- Closes the top or the bottom of an upright steel box in which a gauge wheel's slider is set to depth.
- The box has two side plates and a back, all 15 mm thick, and is open in front. Outside it measures 152 mm across and 210 mm from back to front.
- The slider stops 5 mm short of the lower end at its lowest setting.
- The wheel carries up to 15 kN and stands in front of the box, so it tries to rack the side plates. The ends must keep them square and 122 mm apart.
- Each box has two ends and each machine four boxes: 80 a year.
- Works in soil and rain.

An open-fronted box racks easily, and only its two ends can tie the side plates together at the front. Each end is therefore a full plate and not a strap.

It is 172 × 230 mm, which is 10 mm more than the box on every side. That ledge takes a fillet weld on the outside, so nothing is welded inside where the slider runs, and the box's own size may vary a little.

On a furrow wheel's box that weld shares one side of the upper end with another. The frame's 140 mm square tube is welded to the side plate there, and at the box's present height its top lies only 5 mm under the ledge, which is too little for both welds. The designer of the side plates and back is therefore asked to make them 15 mm taller at the top, on all four boxes, which leaves 20 mm. The end keeps its shape and sits 15 mm higher.

The plate is 15 mm S355, like the sides, so all of a box's pieces come from one sheet on the laser. Corners are rounded at 10 mm, which keeps paint on them and spares hands. The outline is symmetrical and has no holes, so the same piece fits top and bottom of every box.

The part in CadQuery (millimetres):

```python
"""Adjuster end."""

import cadquery as cq

SLIDER_W = 120
ADJUSTER_BACK, ADJUSTER_FRONT, ADJUSTER_T, ADJUSTER_END_T, ADJUSTER_LAP = -170, 40, 15, 15, 10  # the box's back and front: from the pins that hold the slider
ADJUSTER_GAP = SLIDER_W + 2
DEPTH_GRIP = ADJUSTER_GAP + 2 * ADJUSTER_T

result = (
    cq.Workplane("XY")
    .box(DEPTH_GRIP + 2 * ADJUSTER_LAP, ADJUSTER_FRONT - ADJUSTER_BACK + 2 * ADJUSTER_LAP, ADJUSTER_END_T)
    .edges("|Z")
    .fillet(ADJUSTER_LAP)
)
```
